- Outer cover of a walking robot's right thigh; comes off for access to two drives.
- Datum: hip pitch axis; x to the robot's left, so this side is −x; y back, z up.
- Drives: two 112 mm drums, centred at (y, z) 0, 0 and −5, −155, ending at x −65. Their covers reach about 70 °C.
- Frame: rim at x −36, M2.5 threads at (y, z) −50, −78; 48, −78; 36, −215.
- Thigh shell, up to z 0, and rear cover, z −284 to −70: end at x −43. The leg's outline there is about y −75 to 66 at z −100, ±68 at z 0, and closes at z 65. Above the rear cover the back is open, down to the frame's rim.
- The shell's lower part comes up outside to 0.6 mm below a line through (y, z) −99, −220; −64, −241; 99, −252.
- A small trim at the top front, ending at x −43.5, is glued to this piece.
- Knocks and brushing arms. 50 a year.

The largest smooth face of the leg hides drums that leave little room. I make it as a shallow sintered nylon lid, painted, with a 2.5 mm wall. There is no tool to pay for, and the rounded rim can follow the shell.

The lid reaches x −70, so its inside passes most of the drums' faces at x −67.5, 2.5 mm clear; at the drums' front and rear rims the gap shrinks to about 0.5 mm. At the top of the hip drum, near z 53, the full wall would leave 0.1 mm at most. A sintered lid can come out 0.3 mm off, so it could touch a cover that reaches 70 °C. The inside of its face is therefore sunk by 1 mm there, over y ±25 and z 45 to 56, which leaves 1.5 mm of wall and a gap of about 1 mm. It starts at x −43.6. That leaves a 0.6 mm seam to the shell and 0.1 mm for the glue under the trim, so the trim comes off with the lid.

Three 9 mm posts run past the rim down to the frame. The screw heads sit 3 mm above the frame, at the bottom of wells, so tightening them clamps the posts and doesn't pull the thin face in. Two screws are side by side below the hip and one is near the bottom, a wide triangle that keeps a long lid from rocking.

An 0.8 mm groove follows the edge; 1.7 mm of wall is left under it.

The part in CadQuery (millimetres):

```python
"""Right thigh panel."""

import math
import cadquery as cq

CLEAR = {2.5: 2.9, 3: 3.4, 4: 4.5, 5: 5.5, 6: 6.6, 8: 9}
COUNTERBORE = {2.5: 5.2, 3: 6.2, 4: 8, 5: 9.5, 6: 11}
THIGH_RIM = 36
WALL = 2.5
THIGH_SKIN = (
    (-379, -46, 42, -56, 34, 7), (-335, -47, 45, -63, 42, 7), (-292, -47, 52, -73, 50, 6), (-256, -47, 61, -74, 55, 6),
    (-232, -38, 66, -74, 57, 6), (-205, -35, 69, -74, 60, 7), (-155, -35, 70, -75, 63, 7), (-100, -35, 70, -75, 66, 7),
    (-45, -35, 70, -72, 68, 7), (0, -35, 70, -68, 68, 7), (30, -35, 70, -61, 61, 7), (50, -35, 68, -43, 43, 7),
    (60, -33, 64, -26, 26, 6), (65, -28, 55, -9, 9, 4))
SHELL_SEAT, SHELL_BOSS = 3, 9
FIXINGS = [(-50, -78), (48, -78), (36, -215)]
FAR = 99


def stroke(width, *spots):
    """A narrow band along a polyline."""
    spots = [cq.Vector(*p) for p in spots]
    ways = [(b - a).normalized().cross(cq.Vector(0, 0, 1)) for a, b in zip(spots, spots[1:])]
    mitres = [(a + b) * (width / 2 / (1 + a.dot(b))) for a, b in zip(ways[:1] + ways, ways + ways[-1:])]
    band = [p + m for p, m in zip(spots, mitres)] + [p - m for p, m in zip(spots, mitres)][::-1]
    return [(p.x, p.y) for p in band]


def section(z, x0, x1, y0, y1, power):
    """One row of a skin: four corner curves, as full as a superellipse of that power."""
    x, y, edges = (x0 + x1) / 2, (y0 + y1) / 2, []
    full = (2 ** (-1 / power) - 0.707) / 0.23
    handle, corner = 0.39 + 0.61 * full, 0.79 + 0.21 * full
    for across, deep in ((x1 - x, y1 - y), (x0 - x, y1 - y), (x0 - x, y0 - y), (x1 - x, y0 - y)):
        poles = [cq.Vector(x + across * u, y + deep * v, z) for u, v in ((1, 0), (1, handle), (corner, corner), (handle, 1), (0, 1))]
        edges.append(cq.Edge.makeBezier(poles[:: 1 if across * deep > 0 else -1]))
    return cq.Wire.assembleEdges(edges)


def even(rows, count=20):
    """Rows at even steps, each with its slopes, on curves that pass through the given ones and never overshoot them."""
    steps = [math.hypot(b[0] - a[0], max(abs(v - u) for u, v in zip(a[1:5], b[1:5]))) for a, b in zip(rows, rows[1:])]
    rates = [[(v - u) / h for u, v in zip(a, b)] for a, b, h in zip(rows, rows[1:], steps)]
    slopes = [rates[0], *([2 * p * q / (p + q) if p * q > 0 else 0 for p, q in zip(a, b)] for a, b in zip(rates, rates[1:])), rates[-1]]
    starts = [sum(steps[:k]) for k in range(len(rows))]

    def row(s):
        k = max(i for i in range(len(steps)) if starts[i] <= s or not i)
        t, h = (s - starts[k]) / steps[k], steps[k]
        return [(1 + 2 * t) * (1 - t) ** 2 * a + t * (1 - t) ** 2 * h * p + t * t * (3 - 2 * t) * b + t * t * (t - 1) * h * q
                for a, b, p, q in zip(rows[k], rows[k + 1], slopes[k], slopes[k + 1])]

    laid = [row(starts[-1] * i / (count - 1)) for i in range(count)]
    return [(r, [b - a for a, b in zip(laid[max(k - 1, 0)], laid[min(k + 1, count - 1)])]) for k, r in enumerate(laid)]


def skin(rows, depth=0):
    """The smooth solid through a skin's rows, or the one that lies so deep under it. Under a domed end it stops short; it runs past an open one."""
    sections, laid = [], even(rows)
    sides = ((1, -1), (2, 1), (3, -1), (4, 1))
    for k, (row, rate) in enumerate(laid):
        leans = [math.atan2(way * rate[i], rate[0]) for i, way in sides]
        weights = [math.tan(lean) ** 2 + 1e-6 for lean in leans]
        rise = depth * sum(w * math.sin(lean) for w, lean in zip(weights, leans)) / sum(weights)
        bounds = [row[i] - way * (depth - rise * math.sin(lean)) / math.cos(lean) for (i, way), lean in zip(sides, leans)]
        if depth and k in (0, len(laid) - 1) and abs(rise) < 0.8 * abs(depth):
            rise = 0.5 if k else -0.5
        sections.append(section(row[0] + rise, *bounds, row[5]))
    return cq.Workplane(obj=cq.Solid.makeLoft(sections))


GROOVE = 0.8
THIGH_PANEL, PANEL_X = [(-99, 99), (-99, -220), (-64, -241), (99, -252), (99, 99)], 43.6
DRUM_ROOM, DRUM_WALL = [(-25, 45), (25, 45), (25, 56), (-25, 56)], 1.5  # the face is thinned inside, to clear the top of the hip drum


def side_plane(x):
    """A workplane across x, which holds y and z."""
    return cq.Workplane("YZ", origin=(x, 0, 0))


def make_left_thigh_panel():
    region = (
        side_plane(PANEL_X).polyline(THIGH_PANEL).close().extrude(FAR - PANEL_X)
        .edges(cq.selectors.NearestToPointSelector(((PANEL_X + FAR) / 2, -64, -241))).fillet(14)
    )
    panel = skin(THIGH_SKIN).cut(skin(THIGH_SKIN, WALL)).intersect(region)

    line = stroke(1.6, (-36, 44), (-54, 10), (-58, -100), (-56, -214), (-48, -226), (44, -232))
    panel = panel.cut(side_plane(50).polyline(line).close().extrude(FAR - 50).cut(skin(THIGH_SKIN, GROOVE)))

    drum_room = side_plane(50).polyline(DRUM_ROOM).close().extrude(FAR - 50)
    panel = panel.cut(drum_room.intersect(skin(THIGH_SKIN, DRUM_WALL)))

    # Screw bosses from the frame out to the wall, counterbored from outside.
    bosses = side_plane(THIGH_RIM).pushPoints(FIXINGS).circle(SHELL_BOSS / 2).extrude(40)
    panel = panel.union(bosses.intersect(skin(THIGH_SKIN, 1.2)))
    seats = side_plane(THIGH_RIM + SHELL_SEAT).pushPoints(FIXINGS)
    panel = panel.cut(seats.circle(CLEAR[2.5] / 2).extrude(-SHELL_SEAT - 1))
    return panel.cut(seats.circle(COUNTERBORE[2.5] / 2).extrude(40, combine=False))


result = make_left_thigh_panel().mirror("YZ")
```
